This nut clamps the inner ring of a gimbal motor's rear bearing against a shoulder on the aluminium shaft. Depths run back from the bearing's rear face.

- Shaft: M29 x 0.75 thread, from 0.6 to 4.3 mm.
- Bearing: inner ring 30 mm bore and 33.6 mm outside. It turns with the nut; the shield and outer ring beyond it stand still.
- Fixed parts: a 39 mm bore all round, and a flat face at 5 mm. At one place a key, 3.8 mm wide, stands on that face up to 4 mm and reaches in to a 37.6 mm circle.
- A magnet for angle sensing, 20 mm across, turns inside the shaft from 0.9 to 4.9 mm. Its field must not be drawn aside.
- The nut is tightened from behind, through the 39 mm bore, before the magnet is fitted.
- The camera may pull the shaft forward with 39 N.
- Dry air, up to 80 °C.

800 a year, one in each motor.

Because the nut surrounds the sensing magnet, ordinary steel is out: it would draw the field aside. Stainless 303 is practically non-magnetic, cuts easily and gives a tougher fine thread than aluminium would.

The face and the thread are turned in one chucking, so that the nut bears squarely and doesn't tilt the bearing. The face touches only out to 33.4 mm, inside the inner ring's 33.6 mm. From there it slopes back 0.5 mm to the 36 mm outside, clear of the fixed shield.

The nut is 4 mm thick, which leaves 1 mm to the face behind it and engages about four turns of thread. That is ample for 39 N. The 36 mm outside clears the fixed bore by 1.5 mm and the key's circle by 0.8 mm.

Spanner flats couldn't be reached in that bore. Four slots in the back, 3.2 mm wide and 1.2 mm deep, take a toothed socket instead.

Friction alone wouldn't surely keep the nut from working loose as the motor reverses. From 20 to 80 °C the aluminium shaft also grows about 0.005 mm more than the 7 mm wide steel ring, which eases the clamping. The nut is therefore fitted with medium-strength thread lock, of a grade that cures on stainless steel and aluminium, which keeps it from turning even when the clamping eases. It is put on the nut's thread, not the shaft's, so that screwing the nut on wipes the surplus back, away from the bearing.

CAD program (CadQuery, mm):

```python
"""Ring nut. The bearing's rear face is at z = 9.5; depths behind it run toward -Z."""

import cadquery as cq

REAR_BEARING_Z = 9.5
NUT_M = 29  # x 0.75, fitted with medium-strength thread lock on the nut's thread
NUT_D, NUT_T, NUT_LAND_D, NUT_LAND = 36, 4, 33.4, 0.5
NUT_CHAMFER = 0.3
NUT_SLOTS, NUT_SLOT_W, NUT_SLOT_DEPTH = 4, 3.2, 1.2

NUT_BACK = REAR_BEARING_Z - NUT_T
RING_NUT = [
    (NUT_M / 2, REAR_BEARING_Z),
    (NUT_LAND_D / 2, REAR_BEARING_Z),
    (NUT_D / 2, REAR_BEARING_Z - NUT_LAND),
    (NUT_D / 2, NUT_BACK + NUT_CHAMFER),
    (NUT_D / 2 - NUT_CHAMFER, NUT_BACK),
    (NUT_M / 2, NUT_BACK),
]

nut = cq.Workplane("XZ").polyline(RING_NUT).close().revolve(360, (0, 0, 0), (0, 1, 0))

# for a toothed socket
slots = (
    cq.Workplane("XY", origin=(0, 0, NUT_BACK))
    .polarArray(NUT_M / 2, 0, 360, NUT_SLOTS)
    .rect(NUT_D / 2, NUT_SLOT_W)
    .extrude(NUT_SLOT_DEPTH)
)

result = nut.cut(slots)
```
